Two bearers run fore and aft in an aircraft's nose and hold up its electronics tray on rubber dampers. Sixty are needed a year.

Measured from the front face of the front frame, along the bearer:

- Front frame: 0 to 4 mm. Rear frame: 320 to 324 mm. Both are plywood, and are slotted to suit the bearer.
- Dampers: 10 mm in diameter, standing on the bearer's top at 94 and 304 mm. Each has an M3 stud, 12 mm long, that points down and takes a locknut 4 mm high.
- Load: 5 N on each damper at 3.8 g.
- The bay is dry, but vibrates with the engine.

The load is small and both ends are glued into plywood, so a plain plywood strip does. It is laser cut with its two holes and then sealed with thin epoxy.

It is 324 mm long, so its ends pass through both frames and finish flush with their outer faces. The slots then locate it and carry the load, and the glue only keeps it there.

The damper's stud sets the thickness. Of its 12 mm, the nut needs 4 mm; a 6 mm strip leaves 2 mm of thread showing. A width of 14 mm gives the 10 mm damper a full seat, with 2 mm to spare on each side.

The front damper bends the strip most, by about 0.35 N m. Across the 3.4 mm hole the section modulus is 10.6 × 6² / 6 = 64 mm³, so the stress is about 5.5 MPa, little for plywood.

CAD program (build123d, mm):

```python
"""Tray bearer, built about x = 0; the two stand at x = -62 and 62 in the aircraft. y runs aft, and the front frame's front face, the brief's datum, is at y = 206. z runs up."""

from build123d import *

CUT = Mode.SUBTRACT
GEAR_FRAME = (206, 210)
CAMERA_FRAME = (526, 530)
BEARER = (20, 26)
DAMPERS = [(x, y) for x in (-62, 62) for y in (300, 510)]


def block(x0, x1, y0, y1, z0, z1, mode=Mode.ADD):
    """A box between its faces."""
    with Locations(((x0 + x1) / 2, (y0 + y1) / 2, (z0 + z1) / 2)):
        Box(abs(x1 - x0), abs(y1 - y0), abs(z1 - z0), mode=mode)


def rod(d, start, end, mode=Mode.ADD):
    """A cylinder between two points."""
    way = Vector(end) - Vector(start)
    with Locations(Plane(start, z_dir=way)):
        Cylinder(d / 2, way.length, align=(Align.CENTER, Align.CENTER, Align.MIN), mode=mode)


def post(d, z0, z1, mode=Mode.ADD):
    rod(d, (0, 0, z0), (0, 0, z1), mode)


with BuildPart() as part:
    block(-7, 7, GEAR_FRAME[0], CAMERA_FRAME[1], *BEARER)
    with Locations([(0, y) for _, y in DAMPERS[:2]]):
        post(3.4, *BEARER, CUT)

result = part.part
```
